- Guides a smoke hose past the wrist of a robot and points it back toward the head.
- Datum: middle of a flat pad, 38 x 10 mm, x along it, z outward. The pad has two 1.7 mm pilot holes, 31 mm apart, for 2.2 mm screws.
- Hose sheath: 19 mm across, threaded through lengthways. Its centre passes 12 mm above the pad, parallel to it, at 35° to the pad's long side.
- Behind the clip the hose needs a second hold, by a cable tie, with its centre at about (-39, -20, 34), where it rises at some 45°.
- The hose pulls with up to 2 N in any direction and moves with every wrist turn.
- Warm room air, no flame. One per robot, 100 a year.

The hose has to be held at two places and two angles, which makes an awkward shape for any cutter. Printed PA12 gives foot, eye and finger in one piece; it is painted silver.

The foot is 37 x 8 mm with two 2.6 mm holes, and 2 mm thick but for the finger's end. On it stands a closed ring with a 19.6 mm bore, a 2 mm wall and 8 mm width, turned to the hose's direction. The hose is threaded through, so the ring needs no lock. A 19 mm bore would leave the 19 mm sheath no play, and print and paint can close it further: hence the 0.6 mm more.

A round finger, 4 mm thick and 44 mm long, leans out from one end of the foot to the second hold, where the hose is tied to it. A 2 N pull acts about 40 mm from its root: 2 x 40 / (π x 4³/32) = 13 MPa, low for this nylon. A small block carries the finger's root just past the end of the foot.

So the finger's load passes through the foot at the screw hole, 5.4 mm wide without the hole. A 2 mm foot would bear 2 x 40 / (5.4 x 2²/6) = 22 MPa there. That is about half of what printed PA12 bears once, and too much for a pull that changes with every wrist turn. This end of the foot is therefore 3 mm thick, from the block to 13 mm from the middle: 2 x 40 / (5.4 x 3²/6) = 10 MPa, and it still clears the hose. Further in, the foot is 2 mm thick but has its full width, and even the whole load would give no more than 2 x 40 / (8 x 2²/6) = 15 MPa.

The tie sits less than 4 mm from the finger's tip, where on a smooth finger only friction would keep it from slipping off. So a groove runs round the finger, 0.5 mm deep and 6 mm wide, as the 2.5 mm tie crosses aslant, with its middle 40 mm from the root. The finger is 3 mm thick there, and the hose's centre 13 mm away: 2 x 13 / (π x 3³/32) = 10 MPa.

CAD program (CadQuery, mm):

```python
"""Hose clip."""

import cadquery as cq

HOSE_D = 19
CLIP_HOLES = [(-15.5, 0), (15.5, 0)]
CLIP_RISE = 12
CLIP_LEAN = 55  # it leans, so that the hose lies down as the head turns under the wrist
CLIP_FINGER = ((-20, 0, 2), (-50, -20, 27))

start, end = (cq.Vector(*p) for p in CLIP_FINGER)
along = end - start
finger_plane = cq.Plane(origin=start, normal=along)

finger = cq.Workplane(finger_plane).circle(2).extrude(along.Length)
groove = (  # the tie's groove
    cq.Workplane(finger_plane)
    .workplane(offset=40)
    .circle(3)
    .circle(1.5)
    .extrude(3, both=True)
)

foot = (
    cq.Workplane("XY")
    .box(37, 8, 2, centered=(True, True, False))
    .union(
        cq.Workplane("XY", origin=(CLIP_FINGER[0][0], 0, 0))
        .box(4, 8, 4, centered=(True, True, False))
    )
    .union(
        cq.Workplane("XY", origin=(CLIP_FINGER[0][0], 0, 0))
        .box(7, 8, 3, centered=(False, True, False))  # takes the finger's load past the screw hole
    )
)

eye = (
    cq.Workplane("XZ", origin=(0, 0, CLIP_RISE))
    .circle(CLIP_RISE - 0.2)
    .circle(HOSE_D / 2 + 0.3)  # with play to thread the hose
    .extrude(4, both=True)
    .rotate((0, 0, 0), (0, 0, 1), -CLIP_LEAN)
)

screw_holes = cq.Workplane("XY").pushPoints(CLIP_HOLES).circle(1.3).extrude(4)

result = foot.union(finger.cut(groove)).union(eye).cut(screw_holes)
```
